- Presses on a toothed brake ring inside a robot joint, so that the brake ring slips under overload and protects the gear.
- It sits on a steel hub 33 mm in diameter with two flats 31 mm apart, and must turn with the hub but slide along it as the faces wear.
- One side: the brake ring's flat rim, 33 mm inside and 50 mm outside.
- Other side: a wave spring of 34 × 50 mm, pressing with 430 N.
- The friction face carries up to 1.8 N·m. Friction should stay steady for years without service.
- Closed, dry room next to a motor; loose oil is not allowed.
- Yearly need: 9,000.

Steady friction needs a wet face, but nobody can oil it and free oil is forbidden. Sintered steel solves this, because its pores hold the oil and release it at the face.

Pressing also gives the bore's shape for nothing. It is a 33.2 mm circle cut by two flats 31.2 mm apart, which follows the hub with 0.2 mm of play: loose enough to slide, close enough to drive. At 1.8 N·m the flats' corners, about 11 mm apart, each take 1.8 / 0.011 = 160 N.

The outside is 50 mm, so the ring covers the brake ring's whole rim and supports the spring across its width. It is 2 mm thick, the same all over, so the press needs no steps.

CAD program (CadQuery, mm):

```python
"""Large preload ring. It turns with the hub's flats, and the oil in its pores keeps the clutch's faces wet."""

import cadquery as cq

CLUTCH_PLAY = 0.2  # of the preload ring on the brake hub
PRELOAD_RING = 2


class LargeJoint:
    # brake
    hub_d, hub_flats = 33, 31
    brake_d = 50


LARGE = LargeJoint()
STANDING = (True, True, False)


def preload_bore(j):
    return (
        cq.Workplane("XY")
        .circle((j.hub_d + CLUTCH_PLAY) / 2)
        .extrude(PRELOAD_RING)
        .intersect(
            cq.Workplane("XY").box(j.brake_d, j.hub_flats + CLUTCH_PLAY, PRELOAD_RING, centered=STANDING)
        )
    )


j = LARGE

ring = cq.Workplane("XY").circle(j.brake_d / 2).extrude(PRELOAD_RING).cut(preload_bore(j))

result = ring
```
